The end sheet of a pallet shuttle's shell has openings for wheels that rise and fall by 30 mm. Beside each opening, on the side toward the shuttle's middle, the shell needs a small wall that screens the inside from the wheel.

- It joins the inner face of the end sheet, flush with the opening's upright edge, which is 74 mm from the wheel's centre.
- The shell's lower edge is height 0; the underside of its top sheet is at 128 mm. End and top sheets meet in a bend with a 2 mm inside radius.
- The tyre is 138 mm in diameter. Behind it turns a steel flange of 152 mm, whose near face is 41 mm in from the end sheet's inner face.
- No load but handling. Dry, dusty hall. The shell is painted as one piece.
- 800 a year.

The flange decides the length. Its radius is 76 mm and the wall stands 74 mm from the wheel's centre, so the flange sweeps through the wall's line. The wall is therefore 38 mm long and ends 3 mm before the flange. Beside the tyre, whose radius is 69 mm, 5 mm stay free at any height of the wheel.

It is a flat piece of 2 mm S235, 128 mm high, laser cut and deburred. It is welded into the shell and painted with it. It needs no fold, as it carries no load and is held along its outer edge.

The upper outer corner has a 3 mm radius. A square corner would foul the 2 mm bend between the end and top sheets and hold the wall off both. With no other features, the same blank serves all four openings.

CAD program (build123d, mm):

```python
"""Arch wall. The inboard wall of an aisle wheel's well."""

from build123d import *

TYRE_W = 44
AISLE_FACE = 569
SKIN = 2                                        # sheet thickness; every inside bend radius is one thickness
HALF_L = 568
HEM_Z = 57
TOP_Z = 187
BAR_GAP = 3
SIDE_TOP = TOP_Z - SKIN

with BuildPart() as wall:
    Box(HALF_L - SKIN - (AISLE_FACE - TYRE_W) - BAR_GAP, SIDE_TOP - HEM_Z, SKIN, align=(Align.MAX, Align.MIN, Align.CENTER))
    fillet(wall.edges().filter_by(Axis.Z).group_by(Axis.X)[-1].sort_by(Axis.Y)[-1], 1.5 * SKIN)

result = wall.part
```
